We need twelve sprockets a year for modular plastic conveyor belts used as robot tracks. The same piece serves as driver and as idler.

The belt has a 25.4 mm pitch and is 10 thick, with its hinges at mid-thickness. Each link has a pocket 13 long, 21.2 wide and 7 deep. Twenty links would make a full turn. The hub has a 37.95 mm spigot and a 64 mm flange that lies against one face, with four 5.5 mm holes on a 52 circle.

The peak torque is 60 N m, and one sprocket may have to take it alone. It runs in wet grit against polypropylene, without grease.

One more thing: behind the driver sits the belt's tension screw. A 10 mm spanner must reach its head and lock nut, 34 to 44 mm from the axis at first and out to 62 once the driver has slid back 18 to take up the belt, with the sprocket in place. The wheel may be turned to suit.

Acetal runs dry on polypropylene, takes up little water and mills cleanly. Twelve a year don't pay for a mould, so I cut the sprocket from 20 mm plate, which leaves 0.6 mm on each side in the pocket.

Twenty teeth at 25.4 mm give a pitch radius of 81.2. The teeth rise 6 mm from a 75.3 root radius and taper toward the tip, so they enter the pockets freely. At 60 N m the belt pulls 60 / 0.0812 = 739 N. If one tooth took that at its tip, its 8.8 mm root would see about 17 MPa, against some 65 at yield.

Four windows between radii of 27 and 64 let the spanner through. Beyond the hub's flange they are open from 32 to 64, which covers the 34 to 62 needed. Four 21 mm spokes remain and carry the M5 threads. These are 16 deep and leave the outer face closed. The rim is 11 mm thick, and the windows' corners are rounded to 6.

The part in CadQuery (millimetres):

```python
"""Windowed sprocket."""

import math
import cadquery as cq


def cos(angle):
    return math.cos(math.radians(angle))


def sin(angle):
    return math.sin(math.radians(angle))


def polar(r, angle, centre=(0, 0)):
    return centre[0] + r * cos(angle), centre[1] + r * sin(angle)


def circle(d, count, start=0, centre=(0, 0)):
    return [polar(d / 2, start + 360 * k / count, centre) for k in range(count)]


def pitch_radius(teeth, pitch):
    return pitch / 2 / sin(180 / teeth)


BELT_PITCH = 25.4
BELT_T = 10
POCKET_L = 13
BIG_TEETH = 20
SPROCKET_T = 20
TOOTH_H = 7
HUB_D = 38
HUB_SCREWS = circle(52, 4, 45)


def belt_sprocket(teeth, thickness, high=TOOTH_H):
    """A sprocket whose teeth stand in the middle of the belt's modules."""
    root = math.hypot(pitch_radius(teeth, BELT_PITCH) * cos(180 / teeth) - BELT_T / 2, POCKET_L / 2) - 0.12
    tooth = (
        cq.Workplane("XY")
        .polyline([(-3, -5.4), (high - 1, -2.4), (high - 1, 2.4), (-3, 5.4)])
        .close()
        .extrude(thickness / 2, both=True)
        .val()
    )
    ring = cq.Workplane("XY").polarArray(root, 0, 360, teeth).eachpoint(lambda loc: tooth.moved(loc))
    return (
        cq.Workplane("XY")
        .circle(root)
        .extrude(thickness / 2, both=True)
        .union(ring)
        .edges("|Z")
        .filter(lambda e: math.hypot(e.Center().x, e.Center().y) < root + 0.1)
        .fillet(3.2)
    )


windows = (
    cq.Workplane("XY")
    .circle(64)
    .circle(27)
    .extrude(SPROCKET_T / 2, both=True)
    .cut(cq.Workplane("XY").box(140, 21, 2 * SPROCKET_T))
    .cut(cq.Workplane("XY").box(21, 140, 2 * SPROCKET_T))
    .edges("|Z")
    .fillet(6)
    .rotate((0, 0, 0), (0, 0, 1), 45)
)

bore = cq.Workplane("XY").circle(HUB_D / 2).extrude(SPROCKET_T / 2, both=True)

screws = (
    cq.Workplane("XY", origin=(0, 0, -SPROCKET_T / 2))
    .pushPoints(HUB_SCREWS)
    .circle(5 / 2)
    .extrude(SPROCKET_T / 2 + 6)
)

result = belt_sprocket(BIG_TEETH, SPROCKET_T).cut(windows).cut(bore).cut(screws)
```
